The operator of our coil winder looks straight at the front of the cast aluminium beam that carries the wire nozzles. It is full of open pockets and screw heads, and I want a coloured cover over them.

From the beam's middle and lower edge, the pockets reach 320 mm to each side and from 20 to 107 mm up. The beam is 130 mm high. Its flat rims above and below the pockets can take small screws. The upper rim is cut away for 87 mm either side of the middle, where a sheet tongue slides 2 mm behind the front face. Raised pads for an accessory begin 333 mm from the middle and must stay free.

The cover carries nothing but an occasional hand. Allow for 20 K of warming, and remember that the beam grows less than a plastic does. Yearly quantity: 150.

A flat cover with no load can be cut from sheet that is already coloured, so it needs neither paint nor a mould. I use 4 mm acrylic, 656 x 132 mm. It laps 8 mm over the outer pockets and stops 5 mm short of the raised pads.

Acrylic grows about 0.00007 per kelvin and aluminium 0.000023. At the outer holes, 306 mm from the middle, 20 K shifts them by 0.000047 x 306 x 20 = 0.29 mm. A tight screw would hold that back and strain the sheet at its hole. The holes are therefore 5.8 mm for screws with a 5 mm shoulder, which leaves 0.4 mm all round. The shoulder keeps the clamping force off the acrylic only if it is longer than the sheet is thick. Extruded 4 mm sheet may be 5% over, or 4.2 mm, so a 4 mm shoulder is too short: order extruded sheet, and screws with a shoulder 4.5 mm long.

There are five holes: one near each corner and one in the middle of the lower edge. The upper edge has none in the middle, because the rim behind it is cut away for the tongue.

The model, in FreeCAD:

```python
"""Fascia. Its origin is in the middle of its underside, which hangs 3 mm below the beam's lower edge; z points up."""

import FreeCAD as App
import Part
from FreeCAD import Vector

BACK = Vector(0, 1, 0)


def pm(half, centre=0):
    return (centre - half, centre + half)


def mid(span):
    return (span[0] + span[1]) / 2


def size(span):
    return span[1] - span[0]


FASCIA_X, FASCIA_Y, FASCIA_Z, FASCIA_SHOULDER = pm(328), (316, 320), (1080, 1212), 5
FASCIA_SCREWS = [(x, z) for x in pm(306) for z in (1094, 1196)] + [(0, 1094)]


def slab(xs, ys, zs, radius):
    """A rectangle with round corners, extruded."""
    box = Part.makeBox(size(xs), size(ys), size(zs), Vector(xs[0], ys[0], zs[0]))
    corners = [e for e in box.Edges if e.BoundBox.XLength < 0.01 and e.BoundBox.ZLength < 0.01]
    return box.makeFillet(radius, corners)


def bore(span, d, at):
    return [Part.makeCylinder(d / 2, size(span), Vector(x, span[0], z), BACK) for x, z in at]


def centred(piece):
    """A piece drawn from the machine's sizes gets its origin in the middle of its underside; datum is where that lies in the machine."""
    datum = Vector(mid(FASCIA_X), mid(FASCIA_Y), FASCIA_Z[0])
    return piece.translated(datum * -1)


p = slab(FASCIA_X, FASCIA_Y, FASCIA_Z, 2)
p = p.cut(bore(FASCIA_Y, FASCIA_SHOULDER + 0.8, FASCIA_SCREWS))  # room for the acrylic to grow

result = centred(p)
Part.show(result)
```
